A drone's 5.15 kg battery slides out of its bay like a drawer and is then carried by one hand. We need the folding handle for its end face, 1,500 a year.

Datum: the middle of the pivot axis, x along it. The face is 166 wide and lies 6 mm behind the axis; its lower edge is 58 mm below. Two lugs, 12 wide at the foot and 11.7 at the pins, stand at x = ±34. From each a fixed 4 mm pin runs outward to x = ±73, and your part turns on these. The pins are pressed in last, from outside through your part, with a knurled end of 4.2 mm first. A rubber ring of 1.5 mm cord sits round each pin beside the lug; squeezed to 1.2, it holds the handle where it is left.

It swings through 170° and should lie within the face when folded down. Allow 101 N at the grip, twice the pack's weight. Gloved hands, sun, spray and the odd drop.

A bow fits this: two arms outside the lugs and a grip across. It is 148 mm wide and reaches 43 mm from the pivot, so it lies within the face when folded. Between the arms are 116 mm for the hand.

I mould it in PA6-GF30, which is tough enough for drops. The bow is 9 mm thick, but hollowed from one side to a 2.5 mm wall, as a solid bar would sink and cool slowly. With 101 N at mid-grip and 132 mm between the arms, the moment is 3.3 N m. The 13 x 9 mm channel has a modulus of about 210 mm³, so it sees 16 MPa.

Barrels reach inward from the arms along the pivot, to x = ±41.06. The lugs taper, so their flanks lie at x = ±39.86 beside the pins, which leaves each rubber ring the 1.2 mm asked for and squeezes it by 0.3 mm. Barrels measured from the lugs' 12 mm foot would end at ±41.2, leave 1.34 mm and squeeze it by only 0.16 mm. Their 4.3 mm bores turn freely on the pins and bear on nearly 32 mm of each, so the handle doesn't rock.

CAD program (CadQuery, mm):

```python
"""Battery handle."""

import math
import cadquery as cq

DRAFT = 1
WALL = 2.5
INSIDE_R = WALL / 2
PACK_W = 166
HANDLE_HALF = 74
HANDLE_W = 16
HANDLE_T = 9
HANDLE_REACH = 43
HANDLE_LUG_X, HANDLE_LUG_W, HANDLE_BARREL, HANDLE_GAP = 34, 12, 7.4, 1.2  # an O-ring of 1.5 is squeezed in the gap, and holds the handle where it is put
HANDLE_HOLE = 4.3


def outline(foot, foot_radius, inset=0.0):
    """The rounded bow with its feet at y = foot, moved in by inset."""
    grip, inner = HANDLE_W - 3, HANDLE_HALF - HANDLE_W
    outside, inside = HANDLE_HALF - inset, inner + inset
    low, middle, high = foot + inset, HANDLE_REACH - grip + inset, HANDLE_REACH - inset
    bow = [(-outside, low), (-inside, low), (-inside, middle), (inside, middle), (inside, low), (outside, low), (outside, high), (-outside, high)]
    return (
        cq.Sketch()
        .polygon(bow + bow[:1])
        .vertices(">>Y[1]")
        .fillet(12 + inset)
        .reset()
        .vertices("<Y")
        .fillet(foot_radius)
        .reset()
        .vertices(">Y")
        .fillet(26 - inset)
        .reset()
    )


def make_battery_handle():
    """x is its pivot; the grip lies toward +y."""
    inner = HANDLE_HALF - HANDLE_W
    handle = (
        cq.Workplane("XY")
        .placeSketch(outline(0, 0.9))
        .extrude(HANDLE_T / 2, taper=2)
        .mirror("XY", union=True)
    )

    depth = HANDLE_T + 0.1 - WALL
    lean = depth * math.tan(math.radians(DRAFT))
    channel = (
        cq.Workplane("XY", origin=(0, 0, -HANDLE_T / 2 - 0.1))
        .placeSketch(outline(3, 0.6 + lean, WALL))
        .extrude(depth, taper=DRAFT)
        .faces(">Z")
        .edges()
        .fillet(INSIDE_R)
    )

    start = HANDLE_LUG_X + HANDLE_LUG_W / 2 - 0.14 + HANDLE_GAP  # the lugs' draft takes 0.14 off each flank at the pivot
    barrel = (
        cq.Workplane("XY")
        .polyline([
            (start, 0),
            (start, HANDLE_BARREL / 2),
            (inner + 0.5, HANDLE_BARREL / 2),
            (inner + 0.5, HANDLE_T / 2 - 0.1),
            (HANDLE_HALF - 0.3, HANDLE_T / 2 - 0.1),
            (HANDLE_HALF - 0.3, 0),
        ])
        .close()
        .revolve(360, (0, 0, 0), (1, 0, 0))
    )
    hole = cq.Workplane("YZ").circle(HANDLE_HOLE / 2).extrude(PACK_W / 2, both=True)

    return handle.cut(channel).union(barrel).union(barrel.mirror("YZ")).cut(hole)


result = make_battery_handle()
```
